Job: carry the tail rotor and fin of a toy helicopter behind its two-part cabin. Datum: the crosswise axis of the cabin's sockets, on the centre plane; x left, y aft, z up; mm.

- Sockets: one in each cabin half, x 6.2 to 14.8 on both sides. Each grips between two faces, fore and aft, 5.9 apart.
- Way out of the cabin, at y 5: 12.9 wide, z −9 to 6.1, its two top corners bevelled by 3.
- Tail rotor: on the left, axis crosswise at y 89, bore 4.9, hub 5.8 long; it must spin freely and not fall off.
- Fin: on the right at y 87, pushed up from below to a stop at z 1.2. Its T-slot is 10.9 × 1.7 behind a neck 3.5 wide and 1.55 deep.
- A 10 side push, in N, at the tail must not part the cabin halves.
- Longest size 150.
- 100,000 a year.

A side push of 10 N at 89 mm is 890 N mm. I take it on two 6 mm lugs that reach 14.5 mm to each side. They bear fore and aft with about 43 N each, so only the 10 N itself pushes one cabin half outward. They are 0.1 mm tight in the sockets and cored from below.

The boom is an ABS moulding, an open channel 104 mm long with walls of about 1.2 mm and cross ribs. It tapers from 12.4 to 10 mm wide and from 15.5 to 10 mm deep. At the way out it has 0.4 mm of room a side, so it can't lever there.

The tail rotor's pin is 4.6 mm across. More than half of it is solid and bears the rotor; beside it a 1.15 mm thick finger springs, and its 0.55 mm barb keeps the hub on with 0.3 mm of end play. The fin's key is 11 mm long, 0.1 mm tight at its ends, under a ledge that stops the fin.

The model, in FreeCAD:

```python
"""Tail boom."""

import math
import FreeCAD as App
import Part
from FreeCAD import Vector

draft = 0.6  # degrees, on ribs, bosses and bores
slope = math.tan(math.radians(draft))
play = 0.1  # between the fin's root and the boom
lead_in = 0.3
rib = 1.0
peg_d = 6
boom_root, boom_tip = -6, 98
boom_half = (6.2, 5)  # at root and tip
boom_under = (9.5, 4)
boom_top, boom_chamfer, boom_wall = 6, 3, 1.2
boom_ribs = (-2.2, 2.2, 12, 40, 72, 88)  # the first two join the lugs, the last backs fin and tail pin
lug_reach, lug_groove = 14.5, 2.8  # the lugs are peg_d thick
tail_y = 89
tail_pin_d, tail_shoulder_d, tail_shoulder_x = 4.6, 6.6, 5.8
tail_barb, tail_finger, tail_slit, tail_head = 0.55, (1.15, 2), 1, 2
fin_y = 87
fin_key, fin_neck, fin_gap, fin_drop = (1.6, 11), 3.4, 1.6, 3
fin_ledge = (1.4, 13, 1.1)
tail_hub_length = 5.8
tail_play = 0.3
fin_outline = [(0, 12), (0, -13), (-20, -3), (-20, 15)]  # from the middle of its root
fin_height = 4.2


def polygon_face(points):
    """The flat face within a closed polygon."""
    corners = [Vector(*p) for p in points]
    return Part.Face(Part.makePolygon(corners + corners[:1]))


def turned_x(y, z, points):
    """Turned about a line along x through y, z; the points are x, r."""
    profile = polygon_face([(x, y + r, z) for x, r in points])
    return profile.revolve(Vector(0, y, z), Vector(1, 0, 0), 360)


def flat_loft(first, second):
    """The solid with flat faces between two polygons."""
    sides = [(first[k - 1], first[k], second[k], second[k - 1]) for k in range(len(first))]
    return Part.Solid(Part.Shell([polygon_face(corners) for corners in (first, second, *sides)]))


def drafted_box(length, width, z0, z1, at=(0, 0), taper=1):
    """Length by width at z0, narrowing toward z1."""
    draw = abs(z1 - z0) * math.tan(math.radians(taper))
    return flat_loft(*[[(at[0] + u * (length / 2 - d), at[1] + v * (width / 2 - d), z) for u, v in ((1, 1), (-1, 1), (-1, -1), (1, -1))] for z, d in ((z0, 0), (z1, draw))])


def boom_taper(sizes, y):
    return sizes[0] + (sizes[1] - sizes[0]) * (y - boom_root) / (boom_tip - boom_root)


def boom_bar(y0, y1, inset, below=None):
    """The boom as a solid from y0 to y1, drawn in by inset. It is widest at z = 0; with below, it widens down to there."""
    sections = []
    for y in (y0, y1):
        w, top, under = boom_taper(boom_half, y) - inset, boom_top - inset, boom_taper(boom_under, y) - inset
        shoulder = top - boom_chamfer + 0.6 * inset
        side = [(w + below * slope, -below)] if below else [(w - under * slope, -under), (w, 0)]
        side += [(w - shoulder * slope, shoulder), (w - boom_chamfer + 0.6 * inset, top)]
        other = [(-x, z) for x, z in side[::-1]]
        sections.append([(x, y, z) for x, z in side + other])
    return flat_loft(*sections)


def boom_end(inset):
    """What the chamfer across the top of the boom's tip takes off, drawn in by inset; the boom lies below it."""
    block = Part.makeBox(40, 40, 20, Vector(-20, -20, -inset))
    block = block.rotated(Vector(0, 0, 0), Vector(1, 0, 0), -45)
    return block.translated(Vector(0, boom_tip, boom_top - boom_chamfer))


fin_x = -boom_taper(boom_half, fin_y + fin_outline[1][1]) - play  # the fin's root, just clear of the boom
fin_top = fin_height - fin_drop


def fin_tee(z0, z1):
    """The key that carries the fin, from the fin's root."""
    head = Part.makeBox(fin_key[0], fin_key[1], z1 - z0, Vector(-fin_gap - fin_key[0], -fin_key[1] / 2, z0))
    length = fin_gap + 1.5
    neck = Part.makeBox(length, fin_neck, z1 - z0, Vector(-0.5 - length / 2, -fin_neck / 2, z0))
    return head.fuse(neck).removeSplitter()


def boom_pockets():
    """The channel's inside, parted by cross ribs."""
    ends = (boom_root, *boom_ribs, boom_tip)
    inside = boom_bar(boom_root, boom_tip, boom_wall + 0.1, below=boom_under[0] + 1).cut(boom_end(boom_wall))
    pockets = []
    for y0, y1 in zip(ends, ends[1:]):
        first, last = y0 + (boom_wall if y0 == boom_root else rib / 2), y1 - (boom_wall if y1 == boom_tip else rib / 2)
        pocket = drafted_box(20, last - first, -boom_under[0] - 1, boom_top, (0, (first + last) / 2), draft)
        pockets.append(pocket.common(inside))
    return pockets


def lug_grooves():
    """They core the lugs out from below."""
    first, last = boom_half[0], lug_reach - boom_wall
    return [drafted_box(last - first, lug_groove, -peg_d / 2, peg_d / 2 - 1.5, (way * (first + last) / 2, 0)) for way in (1, -1)]


pin, neck = tail_pin_d / 2, tail_shoulder_x + tail_hub_length + tail_play
tip, finger_y = neck + tail_head, tail_y + pin - tail_finger[0]

# more than half of the pin is solid, and bears the rotor
stub = turned_x(tail_y, 0, [(tail_shoulder_x, 0), (tail_shoulder_x, pin), (tip - 0.5, pin), (tip, pin - 0.5), (tip, 0)])
stub = stub.common(Part.makeBox(40, 10, 10, Vector(-20, finger_y - tail_slit - 10, -5)))

# the rest springs, and its barb keeps the rotor on
finger = turned_x(tail_y, 0, [(tail_shoulder_x, 0), (tail_shoulder_x, pin), (neck, pin), (neck, pin + tail_barb), (neck + 0.4, pin + tail_barb), (tip, pin), (tip, 0)])
finger = finger.common(Part.makeBox(40, 10, tail_finger[1], Vector(-20, finger_y, -tail_finger[1] / 2)))

# they reach far into both cabin halves, so that a push on the tail bears fore and aft in their sockets, and doesn't part the seam
r = peg_d / 2
lugs = turned_x(0, 0, [(-lug_reach, 0), (-lug_reach, r - lead_in), (2 * lead_in - lug_reach, r), (lug_reach - 2 * lead_in, r), (lug_reach, r - lead_in), (lug_reach, 0)])
for groove in lug_grooves():
    lugs = lugs.cut(groove)

# the fin is pushed up it, against a ledge
key = fin_tee(-fin_drop, fin_top)
key = key.makeChamfer(lead_in, [e for e in key.Edges if abs(e.CenterOfMass.z + fin_drop) < 1e-4 and abs(abs(e.CenterOfMass.y) - fin_key[1] / 2) < 1e-4])
key = key.fuse(drafted_box(2 * fin_ledge[0], fin_ledge[1], fin_top, fin_top + fin_ledge[2])).removeSplitter()

boom = boom_bar(boom_root - 1, boom_tip + 1, 0)
ends = [(boom_root + 0.3, -12), (boom_tip - 0.3, -12), (boom_tip, 0), (boom_tip - 0.3, 12), (boom_root + 0.3, 12), (boom_root, 0)]
boom = boom.common(polygon_face([(-10, y, z) for y, z in ends]).extrude(Vector(20, 0, 0)))
boom = boom.cut(boom_end(0))
boom = boom.fuse(lugs).removeSplitter()
# The tail rotor's pin on its shoulder
boom = boom.fuse(turned_x(tail_y, 0, [(0, 0), (0, tail_shoulder_d / 2), (tail_shoulder_x, tail_shoulder_d / 2), (tail_shoulder_x, 0)]))
boom = boom.multiFuse([stub, finger]).removeSplitter()
boom = boom.fuse(key.translated(Vector(fin_x, fin_y, 0))).removeSplitter()
for pocket in boom_pockets():
    boom = boom.cut(pocket)

result = boom.removeSplitter()
Part.show(result)
```
